A toy dinosaur's loose tail swings on upright pivots, and this is the right half of its second segment, closed against a left half that has a 1.9 x 2.5 mm dowel 22.5 mm behind the front pivot and 18.6 mm up. Heights count from the underside of the front lower bearing: the segment ahead offers a 4.0 mm peg from 0 to 2.6 mm and, from 23.5 mm up, a shoulder screw (shoulder 3 x 3 mm, head 4.6 mm), and its tongue runs 16 mm behind the pivot inside this segment, to stop it at 25.5 degrees each way. The segment behind turns 32 mm further back in 4.3 mm holes at 10.4 to 13.1 and 25.8 to 29.5 mm, by 27.5 degrees each way; a lift by the tail pulls with 4 N, and 100,000 are made a year.

The front bearings must close round a peg that is already there, so the segment is split down its middle and this half carries half of each bearing. It is moulded in ABS, which bonds well to its partner.

- **Front:** the lower half bearing is 4.3 mm for the 4.0 mm peg. The upper one is 3.24 mm for the screw's shoulder, with a seat for its head. Straps run from both into the skirt's wall.
- **Skirt:** a finned shell with 1.7 mm walls. Its inside meets the front segment's tongue and so limits the swing.
- **Rear:** a narrower core runs on inside the next segment as its stop, and carries half of two 4.0 mm pegs. The 4 N pull over two whole pegs is only 0.16 MPa in shear.
- **Joint:** a 2.0 mm hole, 3 mm deep, takes the dowel and places this half on the other. One round dowel still lets the half turn about it until the half bearings grip the front segment, which stands between the lower and the upper one with 0.28 mm of play: 22.5 mm from the dowel, that is 0.7 degrees. So a nest must hold the two outlines flush while the bond sets.

The model, in CadQuery:

```python
"""Tail middle right, lying on its side: X runs toward the tail's tip, Y is up on the toy, and the parting is at Z = 0, with this half below it.
The front pivot is at X = 75, and the underside of its lower bearing, from which the brief counts heights, at Y = 78.9."""

import math
import cadquery as cq

DRAFT = 1.0
SLIGHT = 0.6  # the draft of long bosses, ribs and open edges
TAIL_PIVOTS = (75, 107)
FIN_HALF = 1.9
TAIL_WALL = 1.7
TAIL_SKIRT = [(80.5, 106, 84, 82.3, 13, 2.3, 2.1), (91, 106.6, 92.5, 86.6, 11.5, 2.3, 2.1), (98, 106.3, 99, 88.8, 10.5, 2.3, 2.1), (106, 105.8, 106, 90.5, 9.5, 2.3, 2.1)]
TAIL_CORE = [(92.5, 104.2, 94.5, 90.4, 9.2, 2.3, 2.1), (100, 104.4, 101, 92, 8.4, 2.3, 2.1), (107, 104.3, 107, 92.7, 7.2, 2.3, 2.1), (112.5, 103.4, 112.5, 95, 5, 2.3, 2.1),
             (117.5, 102, 117.5, 97.6, 2.2, 2.3, 2.1)]
TAIL_END = [(96, 112), (98.5, 104), (103.5, 98), (102, 92.5), (100, 84), (120, 84), (120, 112)]
TAIL_FIN = [(83.5, 105.6), (90, 110), (91.2, 109.8), (93, 105.8)]
TAIL_EARS = [(78.9, 81.4, 102.6, 106.3), (89.3, 92, 104.7, 108.4)]
TAIL_STRAPS = [[(75.5, 79.1), (80.3, 79.3), (84.6, 82.9), (89.5, 86.6), (83.2, 85), (78.8, 81.3), (75.5, 81.3)],
               [(75.5, 102.7), (82.5, 102.7), (88.5, 105.2), (81.5, 105.1), (75.5, 104.7)]]
EAR_D, EAR_PLATE_D, EAR_PLATE, PEG_D, PEG_HOLE = 7.6, 9.5, 2, 4.0, 4.3
SHOULDER_SCREW = dict(head=4.6, shoulder=3, length=3)
PIVOT_BOSS = (96, 102.4)  # bottom and top
TAIL_DOWEL = (97.5, 97.5)


def lean(depth, draft=DRAFT):
    return abs(depth) * math.tan(math.radians(draft))


def shrunk(points, by):
    """A closed outline with every side moved inward."""
    turn = math.copysign(1, sum(a[0] * b[1] - b[0] * a[1] for a, b in zip(points, points[1:] + points[:1])))
    moved = []
    for before, here, after in zip(points[-1:] + points, points, points[1:] + points[:1]):
        a, b = (cq.Vector(q[0] - p[0], q[1] - p[1]).normalized() for p, q in ((before, here), (here, after)))
        shift = cq.Vector(-a.y - b.y, a.x + b.x) * (turn * by / (1 + a.dot(b)))
        moved.append((here[0] + shift.x, here[1] + shift.y))
    return moved


def prism(points, z0, z1, draft=DRAFT):
    """The outline at z0, carried to z1 and narrowing by the draft."""
    return (
        cq.Workplane("XY", origin=(0, 0, z0))
        .polyline(points).close()
        .workplane(offset=z1 - z0)
        .polyline(shrunk(points, lean(z1 - z0, draft))).close()
        .loft(ruled=True)
    )


def turned(profile, x):
    """A solid of revolution about the upright pivot axis at x, through corners (radius, height) or (radius, height, fillet)."""
    section = cq.Workplane("XY", origin=(x, 0, 0)).moveTo(*profile[0])
    for before, here, after in zip(profile, profile[1:], profile[2:]):
        if len(here) == 2:
            section = section.lineTo(*here)
            continue
        corner, radius = cq.Vector(*here[:2]), here[2]
        a, b = ((cq.Vector(*p[:2]) - corner).normalized() for p in (before, after))
        half = a.getAngle(b) / 2
        run = radius / math.tan(half)
        start, end = corner + a * run, corner + b * run
        middle = corner + (a + b).normalized() * (radius * (1 / math.sin(half) - 1))
        section = section.lineTo(start.x, start.y).threePointArc((middle.x, middle.y), (end.x, end.y))
    solid = section.lineTo(*profile[-1]).close().revolve(360, (0, 0, 0), (0, 1, 0))
    return solid.rotate((x, 0, 0), (x, 1, 0), 53)  # keeps the seam off the parting


def running(lengths):
    """The distance from the start to every point, from the lengths between them."""
    run = [0]
    for length in lengths:
        run.append(run[-1] + length)
    return run


def span(run, s):
    """The index of the last point that lies no farther than s along the run."""
    return sum(r <= s for r in run) - 1


def eased(rows, count):
    """Rows at even steps, on curves that pass through the given ones and never overshoot them."""
    steps = [max(abs(v - u) for u, v in zip(a, b)) for a, b in zip(rows, rows[1:])]
    rates = [[(v - u) / h for u, v in zip(a, b)] for a, b, h in zip(rows, rows[1:], steps)]
    slopes = [rates[0], *([2 * p * q / (p + q) if p * q > 0 else 0 for p, q in zip(a, b)] for a, b in zip(rates, rates[1:])), rates[-1]]
    run, out = running(steps), []
    for i in range(count):
        s = run[-1] * i / (count - 1)
        k = min(span(run, s), len(steps) - 1)
        t, h = (s - run[k]) / steps[k], steps[k]
        out.append([(1 + 2 * t) * (1 - t) ** 2 * a + t * (1 - t) ** 2 * h * p + t * t * (3 - 2 * t) * b + t * t * (t - 1) * h * q
                    for a, b, p, q in zip(rows[k], rows[k + 1], slopes[k], slopes[k + 1])])
    return out


def arch(back, belly, width, fullness, foot, rake):
    """Half a body section: a superellipse from the back over the flank to the belly, closed at Z = foot."""
    up, half, fine = cq.Vector(0, 0, 1) + rake, (back - belly) * 0.5, []
    for k in range(201):
        c, s = math.cos(k * math.pi / 200), math.sin(k * math.pi / 200) * (0 < k < 200)
        power = 2 / fullness[c < 0]
        rise = s ** power * (width - foot)
        fine.append((back + belly) * 0.5 + half * (math.copysign(abs(c) ** power, c) * (1 - lean(rise, 1.5) / half.Length)) + up * (foot + rise))
    run = running((b - a).Length for a, b in zip(fine, fine[1:]))
    points = [fine[0]]
    for k in range(1, 12):
        s = run[-1] * k / 12
        i = span(run, s)
        points.append(fine[i] + (fine[i + 1] - fine[i]) * ((s - run[i]) / (run[i + 1] - run[i])))
    points.append(fine[-1])
    ways = [(up * way - half.normalized() * lean(1, 1.5)) * (run[-1] / 12) for way in (1, -1)]
    flank = cq.Edge.makeSpline(points, tangents=ways, parameters=list(range(13)), scale=False)
    return cq.Wire.assembleEdges([flank, cq.Edge.makeLine(points[-1], points[0])])


def hull(rows, wall=0.0, foot=-1.0, shut=(0, 0)):
    """A smooth half body through rows, with drafted ends, which runs on past the parting to Z = foot.
    With a wall it is the room inside, and shut says which of its ends have a wall too."""
    rows, wires = eased(rows, max(2 * len(rows) - 2, 7)), []
    for k, row in enumerate(rows):
        a, b = rows[max(k - 1, 0)], rows[min(k + 1, len(rows) - 1)]
        share = k / (len(rows) - 1)
        runs = [cq.Vector(b[i] - a[i], b[i + 1] - a[i + 1]) for i in (0, 2)]
        step = (runs[0] + runs[1]).Length / 2
        inward = wall * (shut[0] * (1 - share) ** 2 - shut[1] * share ** 2) / step
        back, belly = cq.Vector(*row[:2]) + runs[0] * inward, cq.Vector(*row[2:4]) + runs[1] * inward
        down = (belly - back).normalized()
        ends = [point + down * (way * wall / abs(down.cross(run.normalized()).z)) for point, run, way in zip((back, belly), runs, (1, -1))]
        width = row[4] + (b[4] - a[4]) * inward - wall * math.hypot(1, (b[4] - a[4]) / step)
        wires.append(arch(*ends, width, row[5:], foot, (runs[0] + runs[1]).normalized() * (lean(1, 2) * (1 - 2 * share))))
    return cq.Workplane(obj=cq.Solid.makeLoft(wires))


def edge_cutter(outline, reach=60):
    """Takes an opening out of a half shell; it widens outward, so that the cavity forms the edge."""
    return prism(shrunk(outline, lean(4, SLIGHT)), -4, reach, -SLIGHT)


def pivot_ear(z0, z1, d=EAR_D):
    """The round boss of a tail pivot; its ends fall away a little, for draft."""
    return turned([(0, z0 - 0.04), (d / 2, z0 + 0.06, 0.4), (d / 2, z1 - 0.06, 0.6), (0, z1 + 0.04)], TAIL_PIVOTS[0])


def pegs():
    """The pegs of the rear pivot, with a collar at the root of each."""
    low, floor, roof, top = TAIL_EARS[1]
    return turned([(0, low), (PEG_D / 2, low, 0.4), (PEG_D / 2, floor + 0.08), (3, floor + 0.08), (3, roof - 0.2),
                   (PEG_D / 2, roof - 0.2), (PEG_D / 2, top - 1.6), (0, top - 1.6)], TAIL_PIVOTS[1])


def screw_bearing(bottom):
    """In an upper ear: the bearing of a shoulder screw, and the seat of its head."""
    seat, bore, head = PIVOT_BOSS[1] + SHOULDER_SCREW["length"] - 0.15, SHOULDER_SCREW["shoulder"] / 2 + 0.12, SHOULDER_SCREW["head"] / 2 + 0.12
    return turned([(0, bottom), (bore, bottom), (bore, seat), (head, seat), (head, seat + 15), (0, seat + 15)], TAIL_PIVOTS[0])


def peg_bearing(bottom, top):
    """In a lower ear: the bearing of a peg."""
    return turned([(0, bottom), (PEG_HOLE / 2, bottom), (PEG_HOLE / 2, top), (0, top)], TAIL_PIVOTS[0])


low, floor, roof, top = TAIL_EARS[0]

# the room inside
room = (
    hull(TAIL_SKIRT, TAIL_WALL, -2, (-0.5, 0))
    .cut(edge_cutter(shrunk(TAIL_END, -TAIL_WALL), 31))
    .union(hull(TAIL_CORE, TAIL_WALL, -2.6, (0, 1.6)))
)
for strap in TAIL_STRAPS:
    room = room.cut(prism(strap, -3, 20, -SLIGHT))
dowel_boss = cq.Solid.makeCone(2, 2 + lean(23, SLIGHT), 23, cq.Vector(*TAIL_DOWEL, -3), cq.Vector(0, 0, 1))
room = room.cut(cq.Workplane(obj=dowel_boss))

# the shell
half = (
    hull(TAIL_SKIRT)
    .union(prism(TAIL_FIN, -0.4, FIN_HALF, 3))
    .cut(edge_cutter(TAIL_END, 30))
    .union(hull(TAIL_CORE, foot=-0.7))
    .union(pegs())
    .cut(room)
)

# the front pivot
for strap, d in zip(TAIL_STRAPS, (EAR_D, EAR_PLATE_D)):
    half = half.union(prism(strap, -0.6, d / 2 - 0.1))
half = (
    half.union(pivot_ear(low, floor))
    .union(pivot_ear(roof, roof + EAR_PLATE, EAR_PLATE_D))
    .union(pivot_ear(roof + 0.5, top))
    .cut(peg_bearing(low - 1, floor + 1))
    .cut(screw_bearing(roof - 1))
)

# the parting and its dowel hole
past_parting = cq.Workplane("XY", origin=(0, 0, -20)).box(500, 500, 20, centered=(True, True, False))
dowel_hole = cq.Workplane("XY", origin=(*TAIL_DOWEL, -1)).circle(1).extrude(4)
half = half.cut(past_parting).cut(dowel_hole)

result = half.mirror("XY")
```
